The tilting hand of a robot that carries 210 kg needs a frame. Measure from the tilt axis and the hand's centre plane. On one side the tilt gearbox's case seats at 105 mm: pilot 200 mm, sixteen M10 on 232 mm. The opposite side holds a gear train in grease: two bearing cartridges of 62 mm, seated at 86 mm, on the tilt axis and 108 mm below it, and a 16 mm pin halfway. Its three 58 mm gears end at 114 mm. Four M5 hold each cartridge, at ±36/±15 mm from its axis. At the foot, 147 mm below the axis, the tool gearbox has a 130 mm pilot and eight M10 at ±84/±63 and ±63/±84 mm. Its shaft comes up through the foot, and a pair of 54 mm mitre gears joins it to the lower cartridge's shaft. A 140 mm hub fills the middle from −62 to +65 mm, and its 90 mm neck swings ±130°. Torques peak at 3,900 Nm in tilt and 1,960 Nm at the tool. Each kilogram loads the robot's shoulder at 2.35 m. We need 400 a year.

Mass counts most out here: one kilogram costs 23 Nm at the shoulder. So the frame is cast aluminium A356, where iron of the same shape would weigh 2.7 times as much. Sand casting with cores suits the volume and forms the gear room.

A 256 mm ring carries the tilt gearbox and a cheek carries the gears. A bridge joins them above the tool gearbox. The bridge is hollowed where the neck swings in, with 2 mm to spare round it at either end of travel.

The gear pocket, 98 × 174 mm, opens outward, so cartridges and gears go in from the side and a flat cover closes it at 120 mm. Its milled floor at 86 mm is the seat for both cartridges, which keeps the gears in one plane.

Threads in aluminium need length, so the M10 holes have 18 to 19 mm of full thread.

The model, in CadQuery:

```python
"""Wrist fork."""

from math import cos, radians, sin
import cadquery as cq

X, Y, Z = cq.Vector(1, 0, 0), cq.Vector(0, 1, 0), cq.Vector(0, 0, 1)


def polar(radius, angle):
    return radius * cos(radians(angle)), radius * sin(radians(angle))


def circle(radius, count, first=0.0):
    return [polar(radius, first + k * 360 / count) for k in range(count)]


def corners(a, b):
    return [(i * a, j * b) for i, j in ((1, 1), (-1, 1), (-1, -1), (1, -1))]


def on_y(y, points):
    return [(x, y, z) for x, z in points]


def on_z(z, points):
    return [(x, y, z) for x, y in points]


PITCH = {3: 0.5, 4: 0.7, 5: 0.8, 6: 1, 8: 1.25, 10: 1.5, 12: 1.75, 16: 2, 20: 2.5}
ZERO_PIN = 6  # a reamed hole on each side of every joint: a gauge with two pins enters both only at the mastering angle
STOCK, LEAD_IN = 3, 1  # machining allowance on castings, chamfer of milled bores
NECK_TUBE_R = 45
WRIST_HUB_R = 70
J5_CASE_SCREWS = circle(116, 16, 11.25)
CHEEK_NEAR, CHEEK_FLOOR, CHEEK_FAR, CHEEK_R = 67, 86, 120, 64
CARTRIDGE_D = 62
CARTRIDGE_SCREWS = corners(36, 15)
SPUR_STEP = 2 * 27
RING_R = 128
RING_FACE = -105
RING_INNER = -68
J5_PILOT = 200
FORK_FOOT = -147
FORK_HALF = 96
FORK_CORNER_R = 118
J6_PILOT = 130
FORK_ROOF = [(FORK_HALF, -112), (62, -55)]
J5_SWING = 130
J6_CASE_SCREWS = corners(84, 63) + corners(63, 84)
GEAR_COVER_SCREWS = [(s * x, z) for s in (-1, 1) for x, z in ((24, 48), (58, -6), (58, -60), (58, -114))]
GEAR_POCKET = (98, 174, 12)
GASKET_RECESS, GASKET_ROOM = (104 + 1, 180 + 1, 15), 1.6  # a flat frame; its cover seats on metal and squeezes it to the room

# at, way, size, high, mouth
FORK_SEATS = [
    ((0, RING_FACE, 0), -Y, 2 * RING_R + 10, STOCK),
    ((0, RING_INNER + 1, 0), -Y, J5_PILOT, 38, 38),
    ((0, CHEEK_FAR, -43), Y, (150, 230, 10), STOCK),
    ((0, CHEEK_FLOOR, -SPUR_STEP), Y, GEAR_POCKET, CHEEK_FAR - CHEEK_FLOOR),
    ((0, CHEEK_FAR - GASKET_ROOM, -SPUR_STEP), Y, GASKET_RECESS, GASKET_ROOM),
    *[((0, y, z), Y, CARTRIDGE_D, CHEEK_FLOOR - y, CHEEK_FLOOR - y) for y, z in ((CHEEK_NEAR - 1, 0), (12, -2 * SPUR_STEP))],
    ((0, 5, FORK_FOOT), -Z, (212, 234, 10), STOCK),
    ((0, 0, FORK_FOOT + 4.5), -Z, J6_PILOT, 4.5, 4.5)]

# points, way, d, depth, kind
FORK_HOLES = [
    (on_y(RING_FACE, J5_CASE_SCREWS), -Y, 10, 19, "tap"),
    ([(0, -86, RING_R)], Z, ZERO_PIN, 10, "ream"),
    ([(0, -FORK_HALF - 7, -137)], -Y, ZERO_PIN, 10, "ream"),
    (on_y(CHEEK_FAR, GEAR_COVER_SCREWS), Y, 5, 10, "tap"),
    (on_y(CHEEK_FLOOR, [(a, b - drop) for drop in (0, 2 * SPUR_STEP) for a, b in CARTRIDGE_SCREWS]), Y, 5, 11, "tap"),
    (on_y(CHEEK_FLOOR, [(0, -SPUR_STEP)]), Y, 16, CHEEK_FLOOR - CHEEK_NEAR + 1, "ream"),
    (on_z(FORK_FOOT, J6_CASE_SCREWS), -Z, 10, 18, "tap")]


def facing(at, way):
    """The location of a plane at a point, looking along `way`."""
    return cq.Plane(at, X, way).location


def side(y, z=0):
    """The workplane at y on which sketches are drawn as (x, z); it looks toward -y."""
    return cq.Workplane("XZ", origin=(0, y, z))


def turned(points):
    """A solid of revolution about Z from its (radius, z) section."""
    return cq.Workplane("XZ").polyline(points).close().revolve(360, (0, 0, 0), (0, 1, 0))


def hole_depths(d, depth, kind):
    """Drill's diameter, its depth, and the depth of the tap or reamer that follows."""
    if kind == "tap":
        pitch = PITCH[d]
        return round(d - pitch + 0.01, 1), depth + 4.5 * pitch + 0.5, depth + 3 * pitch
    return d - (0.2 if d <= 13 else 0.5), depth, depth


def drilled(part, points, way, d, depth, kind):
    """Cuts a pattern of holes from the part."""
    core, deep, full = hole_depths(d, depth, kind)
    steps = [(d / 2, -full)] + [(core / 2, -z) for z in sorted({full, deep})]
    tool = turned([(0, 0), (d / 2, 0), *steps, (0, -deep - 0.3 * core)]).val()
    return part.cut(cq.Compound.makeCompound([tool.moved(facing(at, way)) for at in points]))


def milled(part, at, way, size, high, mouth=0):
    """Cuts a face or a bore from the part."""
    top = high + 0.5
    if isinstance(size, tuple):
        wide, long, radius = size
        tool = cq.Workplane("XY").rect(wide, long).extrude(top).edges("|Z").fillet(radius)
    else:
        r = size / 2
        wall = [(r, mouth - LEAD_IN), (r + LEAD_IN, mouth), (r, mouth)] if mouth else []
        tool = turned([(0, 0), (r, 0), *wall, (r, top), (0, top)])
    return part.cut(cq.Workplane(obj=tool.val().moved(facing(at, way))))


def wrist_fork_casting():
    low = FORK_FOOT - STOCK
    roof = [(FORK_HALF, low), *FORK_ROOF]
    fork = (
        side(0).polyline(roof + [(-x, z) for x, z in roof[::-1]]).close().extrude(FORK_HALF, both=True)  # the bridge that carries J6
        .intersect(cq.Workplane("XY").circle(FORK_CORNER_R).extrude(2 * low))
        .cut(side(CHEEK_NEAR).circle(WRIST_HUB_R + 3).extrude(CHEEK_NEAR - RING_INNER))
    )
    ends = [polar(200, 90 + s * (J5_SWING + 0.5)) for s in (-1, 1)]
    for x, z in ends:  # the neck swings into these hollows
        fork = fork.cut(cq.Workplane(cq.Plane((0, 0, 0), Y, (x, 0, z))).circle(NECK_TUBE_R + 2).extrude(200))
    fork = (
        fork
        .cut(side(0).polyline([(0, 0), ends[0], (200, 10), (-200, 10), ends[1]]).close().extrude(NECK_TUBE_R + 2.5, both=True))
        .union(side(RING_INNER).circle(RING_R).extrude(RING_INNER - RING_FACE + STOCK))
    )
    # the seam between bridge and ring, without the arc left by the wrist hub's clearance
    fork = (
        fork
        .edges(cq.selectors.BoxSelector((-87, -FORK_HALF - 1, -125), (87, RING_INNER + 0.1, -54)))
        .filter(lambda e: e.geomType() != "CIRCLE" or e.radius() > 100)
        .fillet(3)
    )
    return (
        fork
        .union(side(-FORK_HALF + 2, -132).rect(16, 30).extrude(9))  # rib under the ring
        .union(
            side(CHEEK_FAR + STOCK)
            .moveTo(CHEEK_R, 0).threePointArc((0, CHEEK_R), (-CHEEK_R, 0))
            .lineTo(-CHEEK_R, low).lineTo(CHEEK_R, low).close()
            .extrude(CHEEK_FAR + STOCK - CHEEK_NEAR)
        )
        .cut(side(RING_INNER + 1).circle(J5_PILOT / 2 - STOCK).extrude(60))
        .cut(
            side(CHEEK_FLOOR + STOCK, -SPUR_STEP)
            .rect(GEAR_POCKET[0] - 2 * STOCK, GEAR_POCKET[1] - 2 * STOCK).extrude(-50)
            .edges("|Y").fillet(10)
        )
        .cut(side(15).pushPoints([(0, 0), (0, -2 * SPUR_STEP)]).circle(27).extrude(-80))
        .cut(cq.Workplane("XY", origin=(0, 0, -2 * SPUR_STEP + 4)).circle(31).extrude(-60))
    )


fork = wrist_fork_casting()
for seat in FORK_SEATS:
    fork = milled(fork, *seat)
for holes in FORK_HOLES:
    fork = drilled(fork, *holes)

result = fork
```
